Please close the rear of the cart's electrical cabinet. The opening is 630 mm wide and 235 high, in a welded frame that can be out by a millimetre or two, with members at least 30 mm wide. The wall goes on from behind.

Two things get in the way. The cart's side rails run on rearwards from both lower corners, with their tops level with the opening's lower edge and their inner faces in line with its sides. Between them, a deck starts 7 below that edge.

Six cables leave through M16 glands at mid-height, at 70, 110, 160, 200, 245 and 280 to the left of the centre line as seen from the front of the cart. Their locknuts are 22 across flats. The wall carries no load beyond the cables, but must keep grinding dust out. We build 300 carts a year.

A sheet let into the opening would show every error of the frame as a gap. I let it overlap instead, by 7 mm all round, which makes it 644 × 249. Seven is also all there is at the bottom, where the sheet then stands on the deck.

The side rails would foul the lower corners, so each has a 9 × 9 notch: the 7 mm of lap plus 2 mm of play. That play reaches past the corner of the opening and leaves a hole of 2 × 2 mm into the cabinet on each side, so the sheet alone does not keep the dust out. Where the frame is out by 2 mm, that hole can grow to 4 × 4. After welding and painting, a bead of polyurethane sealant, 6 mm wide, therefore runs round the whole edge, notches included, and closes both holes and any slit between the welds.

The glands need six 16.3 mm holes in a row. The closest two are 35 apart, and a 22 mm nut is about 25 across its corners, so there is room to turn each one.

S235 of 2 mm is enough for a wall that carries only cables, and it welds readily to the frame. It is a flat laser cut with no bends.

The model, in FreeCAD:

```python
"""Back wall, lying flat. The origin is the middle of the opening; x runs to the left as seen from the front of the cart, y up and z rearwards."""

import FreeCAD as App
import Part
from FreeCAD import Vector

CART_WIDTH = 710
TUBE = 40
RAIL_HEIGHT = 60
CASTOR_HEIGHT = 160
PAD_THICK = 10
FRAME_BOTTOM = CASTOR_HEIGHT + PAD_THICK
FRAME_TOP = FRAME_BOTTOM + RAIL_HEIGHT
ROOF_TOP = 505
POST_HEIGHT = ROOF_TOP - TUBE - FRAME_TOP
INNER_WIDTH = CART_WIDTH - 2 * TUBE
DECK_TOP = 223
WELD_GAP, WALL_LAP = 2, FRAME_TOP - DECK_TOP  # play round the side rails, and the sheet's overlap on the frame
WALL_THICK = 2
GLAND = 16
GLAND_Y = (70, 110, 160, 200, 245, 280)


def on_corners(size):
    return [Vector(sx * size[0] / 2, sy * size[1] / 2, 0) for sx, sy in ((-1, -1), (1, -1), (1, 1), (-1, 1))]


def plate(size, thick, holes=()):
    """A flat rectangle about its middle, with holes (diameter, places)."""
    flat = Part.makeBox(size[0], size[1], thick, Vector(-size[0] / 2, -size[1] / 2, 0))
    drills = [Part.makeCylinder(d / 2, thick, Vector(x, y, 0)) for d, places in holes for x, y in places]
    return flat.cut(drills) if drills else flat


size, notch = (INNER_WIDTH + 2 * WALL_LAP, POST_HEIGHT + 2 * WALL_LAP), WALL_LAP + WELD_GAP
sheet = plate(size, WALL_THICK, [(GLAND + 0.3, [(y, 0) for y in GLAND_Y])])
wall = sheet
for corner in on_corners(size)[:2]:  # round the side rails; sealant round the whole edge closes the holes that the play leaves
    wall = wall.cut(Part.makeBox(2 * notch, 2 * notch, WALL_THICK, corner - Vector(notch, notch, 0)))

result = wall
Part.show(result)
```
